A vertical ram with its load, 12.7 kN in all, hangs on this one gear. It meshes with a hardened rack of normal module 4, right-hand helix 19.53°, pressure angle 20°, whose teeth lie from -3 to 36 mm behind the gear's outer face. It sits on a gearbox shaft with eight splines, 42 mm inside and 46 mm outside diameter, 8 mm wide. The shaft centres on the 42 mm diameter, begins 0.5 mm inside the outer face and has a shoulder at 72 mm. The gearbox gives at most 1,100 N m and turns at 94 rpm; the ram must reach 0.4 m/s. Ten a year are needed, and we have no gear grinder.

At 94 rpm a pitch diameter of 84.9 mm gives 0.42 m/s, which 20 teeth of module 4 provide. Peak torque then makes 1,100 / 0.0424 = 25.9 kN at the teeth.

Over the 36 mm that meet the rack, root stress is about 25,900 / (36 x 4) x 2.8 = 500 MPa. Through-hardened steel has little margin there, so the gear is case-hardened 16MnCr5, with a left-hand helix.

The splines share the torque. Each takes 6.25 kN on roughly 1.8 x 68 mm, about 50 MPa if all eight bear. The 42 mm bore centres the gear, so it is ground after hardening; the splines are broached before.

A 64 mm hub leaves 9 mm of wall outside the splines and runs back to the shaft's shoulder at 72 mm. The tooth flanks stay as hobbed and hardened.

The part in CadQuery (millimetres):

```python
"""Hoist pinion."""

import math
import cadquery as cq


def sin(a):
    return math.sin(math.radians(a))


def cos(a):
    return math.cos(math.radians(a))


def tan(a):
    return math.tan(math.radians(a))


MODULE, WIDTH, HUB, LENGTH, BORE = 4, 40, 64, 72, 42
SPLINES, SPLINE_D, SPLINE_W = 8, 46, 8  # ISO 14 8 x 42 x 46, centred on the bore
TEETH = 20
PRESSURE_ANGLE = 20
BACKLASH = 0.2
HELIX = math.degrees(math.acos(0.3 * math.pi))  # 19 deg 31' 42": the pitch along the rack is a third of ten modules


def pitch_radius(module, teeth):
    return module * teeth / 2 / cos(HELIX)


def tooth_outline(module, teeth, backlash):
    """The transverse section of an involute helical gear, with a tooth on +x."""
    r = pitch_radius(module, teeth)
    pressure = math.atan(tan(PRESSURE_ANGLE) / cos(HELIX))
    base, tip, root = r * math.cos(pressure), r + module, r - 1.25 * module

    def involute(a):
        return math.tan(a) - a

    def half(radius):
        return math.degrees(math.pi / 2 / teeth - backlash / 2 / r + involute(pressure) - involute(math.acos(min(1, base / radius))))

    def polar(radius, a):
        return (radius * cos(a), radius * sin(a))

    radii, step = [base + (tip - base) * (k / 4) ** 1.5 for k in range(5)], 360 / teeth
    rounding = [(base, half(base)), (root + 0.12 * module, half(base) + 0.05 * step), (root, 0.43 * step)]  # as the hob's tip leaves it
    section = cq.Workplane("XY")
    for a in (k * step for k in range(teeth)):
        down = [polar(radius, a + b) for radius, b in rounding]
        up = [polar(radius, a + step - b) for radius, b in reversed(rounding)]
        section = (
            section.spline([polar(radius, a - half(radius)) for radius in radii])
            .threePointArc(polar(tip, a), polar(tip, a + half(tip)))
            .spline([polar(radius, a + half(radius)) for radius in reversed(radii)])
            .threePointArc(down[1], down[2])
            .threePointArc(polar(root, a + step / 2), up[0])
            .threePointArc(up[1], up[2])
        )
    return section.wire()


def left_helix(module, teeth, width, backlash):
    twist = math.degrees(width * tan(HELIX) / pitch_radius(module, teeth))
    return tooth_outline(module, teeth, backlash).twistExtrude(width, -twist)


hub = cq.Workplane("XY", origin=(0, 0, WIDTH)).circle(HUB / 2).extrude(LENGTH - WIDTH)
splines = (
    cq.Workplane("XY")
    .polarArray(BORE / 2, 0, 360, SPLINES)
    .rect(SPLINE_D - BORE, SPLINE_W)
    .extrude(LENGTH)
)

result = (
    left_helix(MODULE, TEETH, WIDTH, BACKLASH)
    .union(hub)
    .faces(">Z")
    .workplane()
    .hole(BORE)
    .faces(">Z")
    .edges()
    .chamfer(1)
    .cut(splines)
)
```
